- Top of a linear-axis carriage: carries tooling above, a drive head, and closes the body below.
- Datum: middle of the underside; x across, y along, z up.
- Body: 130 x 165, M6 threads at (±57.5, ±63) and (±43, ±22.5), 4 mm dowels at (±42, -76). Carriages run up against each other, so nothing may pass its ends.
- Two idlers, diameter 30 and 27 wide, on axes at y -58.2 and 11.2, z -8. Their 15.9 mm sleeves, at x ±15.5 to ±29, push up against the plate with 840 N per idler.
- A belt 25 wide rises through the plate in two strands, 38.2 apart about y -23.5.
- Head: M6 screws at (±21, 4), M5 at (±10.5, 9.5), 4 mm dowels at (±21, -51.5). It presses down with up to 1.7 kN at y -23.5.
- Tooling: six M5 on a 30 x 40 grid, 25 kg. Keep it light.
- 600 a year.

Holes on both faces and pockets below suit milling from 6061-T6 plate in two set-ups.

At 15 mm thick, the plate sinks the M6 heads 0.2 mm below its top and gives the tooling 10 mm of M5 thread. Three more M5 holes stand along one edge.

The idlers reach 7 mm above the seam, so a room 31 x 105 mm is cut 8 mm deep from below. Within it, a window of 31 x 46 mm lets the belt through.

Five pockets, 10 mm deep, save mass. They lie between the threads, and leave the sleeves' seats solid but for their outer 2 mm at one idler.

Head and idlers bend the plate with 1,700 x 69.3 / 4 = 29 N m at the middle. At the weakest section, y -14, 21 N m acts on 35 mm of full thickness: 16 MPa.

One dowel hole below is round and the other a slot, so small errors in spacing do not jam.

The model, in CadQuery:

```python
"""Carriage plate."""

import math
import cadquery as cq

PITCH = {3: 0.5, 4: 0.7, 5: 0.8, 6: 1.0}
CLEARANCE = {3: 3.4, 4: 4.5, 5: 5.5, 6: 6.6}
DRILL_POINT = 140
RUN_OUT = 1.6  # pitches of drilled hole under a blind thread
LEAD_IN = 0.5
EDGE_BREAK = 0.3
DOWEL_D = 4
DOWEL_HOLE = 5.5
DOWEL_SLOT = 1.5
REAM_ROOM = 1
POCKET_R = 5.5
CAR_W = 130
CAR_L = 165
PLATE_T = 15
PLATE_SCREWS = ((57.5, 63), (43, 22.5))  # mirrored both ways
PLATE_SCREW_BORE = 11
PLATE_SCREW_SINK = 6.2
TOOL_HOLES = [(x, y) for x in (-43, -13, 17) for y in (32.5, 72.5)] + [(55.5, y) for y in (-25, 24, 72.5)]
TOOL_THREAD = 10
BODY_DOWEL = (42, -76)  # mirrored
WINDOW_W, IDLER_ROOM_L, IDLER_ROOM_H, BELT_WINDOW_L = 31, 105, 8, 46
PLATE_POCKETS = ((0, 52.5, 98, 29), (45, 0, 32, 28), (-45, 0, 32, 28), (38, -51, 22, 40), (-38, -51, 22, 40))
PLATE_POCKET_DEPTH = 10
HEAD_Y = -23.5
HEAD_BOLT_X = 21
HEAD_BOLT_Y = 27.5
RELIEF_X = 10.5
RELIEF_Y = 33
HEAD_DOWEL_Y = -28
SIDES = (-1, 1)


def mirrored(points):
    return [(side * x, y) for x, y in points for side in SIDES]


def grid(width, length):
    return [(a * width / 2, b * length / 2) for a in SIDES for b in SIDES]


def pocket(x, y, width, length, depth):
    """A round-cornered pocket, up from the underside."""
    return (
        cq.Workplane(origin=(x, y, 0))
        .rect(width, length)
        .extrude(depth)
        .edges("|Z")
        .fillet(POCKET_R)
    )


def drilled(d, depth, *mouth, point=DRILL_POINT):
    """A drilled hole down from z = 0; mouth is the (radius, z) outline of its wider top."""
    tip = d / 2 / math.tan(math.radians(point / 2))
    return (
        cq.Workplane("XZ")
        .polyline([(0, 0), *mouth, (d / 2, -depth), (0, -depth - tip)])
        .close()
        .revolve(360, (0, 0, 0), (0, 1, 0))
    )


def tapped(size, depth):
    d = size - PITCH[size]
    return drilled(
        d,
        depth + RUN_OUT * PITCH[size],
        (size / 2, 0),
        (size / 2, -depth),
        (d / 2, -depth),
    )


def dowel_hole():
    d = DOWEL_D - 0.2
    return drilled(
        d,
        DOWEL_HOLE + REAM_ROOM,
        (DOWEL_D / 2 + EDGE_BREAK, 0),
        (DOWEL_D / 2, -EDGE_BREAK),
        (DOWEL_D / 2, -DOWEL_HOLE),
        (d / 2, -DOWEL_HOLE),
    )


def dowel_slot():
    slot = cq.Workplane().slot2D(DOWEL_SLOT + DOWEL_D, DOWEL_D).extrude(DOWEL_HOLE)
    mouth_d = DOWEL_D + 2 * EDGE_BREAK
    mouth = cq.Workplane().slot2D(DOWEL_SLOT + mouth_d, mouth_d).extrude(EDGE_BREAK, taper=45)
    return slot.union(mouth)


PLATE_SCREW_PLACES = [place for x, y in PLATE_SCREWS for place in grid(2 * x, 2 * y)]
PLATE_HEAD_DOWELS = mirrored([(HEAD_BOLT_X, HEAD_Y + HEAD_DOWEL_Y)])

plate = (
    cq.Workplane()
    .box(CAR_W, CAR_L, PLATE_T, centered=(True, True, False))
    .edges("|Z")
    .fillet(LEAD_IN)
    .faces("|Z")
    .edges()
    .chamfer(EDGE_BREAK)
)

for length, depth in ((IDLER_ROOM_L, IDLER_ROOM_H), (BELT_WINDOW_L, PLATE_T)):  # idler room and belt window
    plate = plate.cut(pocket(0, HEAD_Y, WINDOW_W, length, depth))
for x, y, width, length in PLATE_POCKETS:
    plate = plate.cut(pocket(x, y, width, length, PLATE_POCKET_DEPTH))

# A hole that places and a slot that clocks, for two dowels in the piece below
x, y = BODY_DOWEL
plate = plate.cut(dowel_hole().rotate((0, 0, 0), (1, 0, 0), 180).translate((-x, y, 0)))
plate = plate.cut(dowel_slot().translate((x, y, 0)))

plate = (
    plate.copyWorkplane(cq.Workplane(origin=(0, 0, PLATE_T)))
    .pushPoints(PLATE_SCREW_PLACES)
    .cboreHole(CLEARANCE[6], PLATE_SCREW_BORE, PLATE_SCREW_SINK)
    .pushPoints(mirrored([(HEAD_BOLT_X, HEAD_Y + HEAD_BOLT_Y)]))
    .hole(6)
    .pushPoints(mirrored([(RELIEF_X, HEAD_Y + RELIEF_Y)]))
    .hole(5)
)

tool_hole = tapped(5, TOOL_THREAD)
for x, y in TOOL_HOLES:
    plate = plate.cut(tool_hole.translate((x, y, PLATE_T)))
for x, y in PLATE_HEAD_DOWELS:
    plate = plate.cut(dowel_hole().translate((x, y, PLATE_T)))

result = plate
```
